- Output of a robot's shoulder joint: it joins the turning ring of the output bearing to the next link.
- Datum: the joint's axis, and the link's mouth as z = 0, with z toward the bearing.
- Bearing ring: face at z = 6 mm, bore Ø36, twelve M8 threads on Ø98.
- Link: socket Ø150 to 11 mm deep, then a cone, 20° to the axis, that narrows to Ø148 at 13.7 mm, and Ø148 on to 20 mm. It has 24 radial countersunk holes for M5 at z = −7.3 mm, and midway between two of them a notch, 4.05 mm wide and 6 mm down from the mouth, that sets the angle.
- A rotary lip seal for a Ø150 shaft runs at z = 1 to 6 mm.
- A hollow shaft, Ø25.01, must be held firmly on the axis. Air hose and leads pass through it, and a plastic holder Ø32 is bonded round its mouth on the link's side.
- Torque and tilt: 1100 Nm peak each.
- IP54; no leak through the screw holes.
- 120 a year, two per robot.

Everything here is round and must be concentric, so it is turned from 6061-T6, with spigot, seal track and pilot in one chucking. It is a cup: a 9 mm floor against the bearing and a rim 15 mm thick that enters the link.

Twelve M8 screws pass the torque by friction, 1100 / (12 × 0.049) = 1.9 kN each. At the rim, 24 M5 screws share it with 0.6 kN each. Their threads are blind, so no water passes through them.

The Ø149.96 part of the spigot centres the link. Behind it the rim steps down to Ø147.8, with a groove for a 2 mm O-ring. This ring seals in the narrower bore, so it passes the screw holes without being squeezed. A Ø4 hole takes the pin for the notch.

A Ø35.96 pilot, 8 mm high, centres the flange in the bearing. It also lengthens the shaft's bore to 15 mm, for a press fit of 0.03 mm. A shallow Ø32 recess seats the holder. The surface is hard anodised, because the lip would groove bare aluminium.

CAD program (build123d, mm):

```python
"""Shoulder output flange."""

import math
from types import SimpleNamespace
from build123d import *

FIT = 0.04
SEAT_TIGHT = 0.01
PIN_D = 4
SEAM_PIN_Z = -3
SEAM_PIN_IN = 7
CODE_T = 4
CODE_HUB = 5
CARRIER_PILOT = 1.5
CARRIER_RIM = 5.5
BOARD_GAP = 4
TUBE_BEARING_T, TUBE_PRESS = 4, 0.03  # the width of the hollow shaft's bearing, and the shaft's press in this flange
LEAD_IN = 20  # the angle at which a socket's mouth takes the spigot, and its throat the O-ring
LAND_PLAY = 0.2  # round the land that carries a spigot's O-ring, and between the steps of spigot and socket


def joint_size(**sizes):
    """The joint's sizes. z = 0 is the link's mouth, z points toward the bearing and x toward the notch. Most of the levels belong to other parts of the joint."""
    j = type("Joint", (SimpleNamespace,), {"__hash__": object.__hash__, "__eq__": object.__eq__})(**sizes)
    j.band_seat, j.ledge = j.port_d - 2 * j.band[1], j.socket - 8
    j.mouth = (j.cord[0] * math.tan(math.radians(LEAD_IN)), j.cord[0])
    j.step = (j.socket - j.land) / 2
    j.throat = (j.step, j.step / math.tan(math.radians(LEAD_IN)))
    j.cup_z = j.face + j.roller[2]
    j.gear_z = j.cup_z + j.cup[1]
    j.teeth_z = j.gear_z - j.spline[1]
    j.case_z = j.gear_z + j.shield_t
    j.ring_z = j.case_z + j.case_t
    j.bearing_z = j.gear_z - j.nest
    j.cam_z = (j.bearing_z - 3 - j.cam_l, j.bearing_z - 3)
    j.rotor_z = j.bearing_z + j.bearing[2] + 3
    j.core_z = (j.rotor_z + 1, j.rotor_z + 1 + j.core_l)
    j.wall_z = j.core_z[1] + j.winding + 1.5
    j.brake_z = j.wall_z + j.bearing[2] + j.lip + 1
    j.carrier_z = j.brake_z - CARRIER_PILOT
    j.hub_z = j.brake_z + j.brake[1] / 2
    j.code_z = j.brake_z + j.brake[1] + 0.5
    j.roof_z = j.code_z + CODE_T
    j.web_z = j.roof_z + 0.5
    j.reader_z = j.web_z + TUBE_BEARING_T + 0.5
    j.tube_z = j.reader_z + CODE_T + CODE_HUB
    j.back_z = j.reader_z + CARRIER_RIM
    j.board_z = j.back_z + BOARD_GAP
    j.lug_r = j.d / 2 - j.lug_in
    return j


BIG = dict(band=(14, 1.5), cord=(2, 2.65, 1.55), guide=11, seam_m=5, seam_l=16, seam_thread=10, cup_rim=15, blend=2, press=0.035, bearing=(35, 47, 7), shaft_bore=28, seats=(34, 33), tube=(25, 1.5), tube_bearing=32, hub_seal=(35, 4), cam_l=14, nest=0, code_d=50, winding=6, lip=3.5,
           shield_t=5, case_t=5, gear_m=6, output_m=8, carrier=(88, 108), post_m=4, post_circle=97, post_screws=(40, 12), board_d=108, board_hole=26, pad=(21, 26, 35), brake_m=4, brake_screw=30, cap_m=4, cap_wall=3, cap_lip=9, cap_bevel=5, lug_in=9, lug_d=13)
BIG_PLUGS = dict(motor=(0, 22, 90), port=(24, -13, 0), signal_port=(24, -30, 0), output_head=(-10, -50, 270), brake=(0, -50, 270), motor_head=(10, -50, 270))
LARGE = joint_size(d=170, centre=112, port=122, port_d=168, rim=(183, 11), top=(214, 6), lugs=(6, 30), wall=5, socket=150, land=148, depth=20, seam_n=24, seal=162, face=6, floor=3,
                   gear_d=160, spline=(155, 19), cup=(116, 57), boss=(74, 16), roller=(36, 122, 20, 132), gear_bolts=(144, 16), gear_screw=90, gear_sink=8, output_bolts=(98, 12), output_screw=25, cup_bolts=(58, 8), cup_m=10, cup_screw=25,
                   case_d=124, ring=(129, 14), stator=(115, 70), core_l=38, rotor=(68.6, 48), brake=(84, 23), brake_circle=74, lead_r=51, lead_d=4.4, lead_way=10, lead_entry=106, way_r=69, ratio=160, kinds=("MR60", "XT60", "XT60"),
                   plugs=dict(BIG_PLUGS, shaft=(-39, -21, 90), signal_shaft=(-23, -8, 90)), **BIG)
HOLDER_SEAT = 0.8
METRIC = {2.5: (0.45, 2.9, 4.5, 2), 3: (0.5, 3.4, 5.5, 2.5), 4: (0.7, 4.5, 7, 3), 5: (0.8, 5.5, 8.5, 4), 6: (1, 6.6, 10, 5), 8: (1.25, 9, 13, 6), 10: (1.5, 11, 16, 8), 12: (1.75, 13.5, 18, 10), 16: (2, 17.5, 24, 14), 20: (2.5, 22, 30, 17)}
UP = (0, 0, 1)
DOWN = (0, 0, -1)
CUT = Mode.SUBTRACT


def polar(r, degrees):
    return r * math.cos(math.radians(degrees)), r * math.sin(math.radians(degrees))


def circle(d, count, start=0):
    return [polar(d / 2, start + 360 * k / count) for k in range(count)]


def spots(points, level, way=UP):
    """Places on a face that looks along way and lies at that level; the points give the two other coordinates."""
    k = [abs(v) for v in way].index(1)
    return [Location(Plane((*p[:k], level, *p[k:]), z_dir=way)) for p in points]


def seam_spots(j, d):
    """The ring of radial screws round a socket whose mouth is at z = 0."""
    return [Location(Plane((x * d / 2, y * d / 2, -j.band[0] / 2 - 0.3), z_dir=(x, y, 0))) for x, y in circle(2, j.seam_n, 180 / j.seam_n)]


def radial(d, z, angles):
    """Places on a cylinder that look outward."""
    return [Location(Plane((*polar(d / 2, a), z), z_dir=(*polar(1, a), 0))) for a in angles]


def outline(points, plane=Plane.XY):
    """A closed outline; a third number rounds its corner."""
    with BuildSketch(plane) as sketch:
        Polygon(*[p[:2] for p in points], align=None)
        for x, y, r in (p for p in points if len(p) > 2):
            fillet(sketch.vertices().sort_by_distance((x, y, 0))[0], r)
    return sketch.sketch


def section(points):
    """A half section (r, z) for revolving about z; a third number chamfers its corner."""
    corners = []
    for before, p, after in zip(points[-1:] + points[:-1], points, points[1:] + points[:1]):
        if len(p) == 2:
            corners.append(p)
            continue
        for q in (before, after):
            f = p[2] / math.dist(p[:2], q[:2])
            corners.append((p[0] + (q[0] - p[0]) * f, p[1] + (q[1] - p[1]) * f))
    return outline(corners, Plane.XZ)


def turn(points, mode=Mode.ADD):
    revolve(section(points), Axis.Z, mode=mode)


def hole(places, steps):
    with BuildPart() as cutter:
        turn([(0, 0), *steps])
    with Locations(*places):
        add(cutter.part, mode=CUT)


def drill(places, d, depth):
    hole(places, [(d / 2, 0), (d / 2, -depth), (0, -depth)])


def clear(places, m, depth):
    drill(places, METRIC[m][1], depth)


def tap_blind(places, m, depth):
    """A thread of that depth, with the core hole two pitches deeper."""
    core, end = round(m - METRIC[m][0] + 0.01, 1) / 2, depth + 2 * METRIC[m][0]
    hole(places, [(m / 2, 0), (m / 2, -depth), (core, -depth), (core, -end), (0, -end - 0.6 * core)])


def spigot(j):
    """The outside of a spigot from its tip up: the land with the O-ring's groove, and the step to the diameter that centres it."""
    r, (_, width, deep), z, step_z = (j.land - LAND_PLAY) / 2, j.cord, 2 - j.depth, LAND_PLAY - j.guide
    return [(r, -j.depth, 0.6), (r, z), (j.land / 2 - deep, z), (j.land / 2 - deep, z + width), (r, z + width), (r, step_z - 2 * j.step), ((j.socket - FIT) / 2, step_z)]


def spigot_holes(j):
    """The seam's threads and the seat of its pin; they are blind, so that no hole passes the O-ring by."""
    tap_blind(seam_spots(j, j.socket), j.seam_m, j.seam_thread)
    hole(radial(j.socket, SEAM_PIN_Z, [0]), [(PIN_D / 2, 0), (PIN_D / 2, -SEAM_PIN_IN), (0, -SEAM_PIN_IN - 0.3 * PIN_D)])


def output_bolts(j):
    return circle(*j.output_bolts, 180 / j.output_bolts[1])


def holder_d(j):
    return j.tube[0] + 7


def tube_seats(j):
    """The two ground diameters of the hollow shaft, with their ends; the first is pressed into this flange."""
    return [(j.tube[0] + SEAT_TIGHT, 2 - j.floor, j.reader_z), (j.tube[0] - SEAT_TIGHT, j.reader_z, j.tube_z)]


j = LARGE

cup, tube, pilot, seat = j.socket / 2 - j.cup_rim, j.tube[0] / 2, (j.roller[0] - FIT) / 2, HOLDER_SEAT - j.floor
bore = (tube_seats(j)[0][0] - TUBE_PRESS) / 2
with BuildPart() as flange:
    turn([(cup, -j.depth, 0.5), *spigot(j), ((j.socket - FIT) / 2, j.face, 0.5), (pilot, j.face), (pilot, j.face + 8, 0.5), (bore, j.face + 8, 0.4), (bore, 2 - j.floor),
          (tube - j.tube[1], 2 - j.floor), (tube - j.tube[1], seat, 0.4), (holder_d(j) / 2, seat), (holder_d(j) / 2, -j.floor, 0.3), (cup, -j.floor)])
    clear(spots(output_bolts(j), -j.floor, DOWN), j.output_m, j.floor + j.face)
    spigot_holes(j)

result = flange.part
```
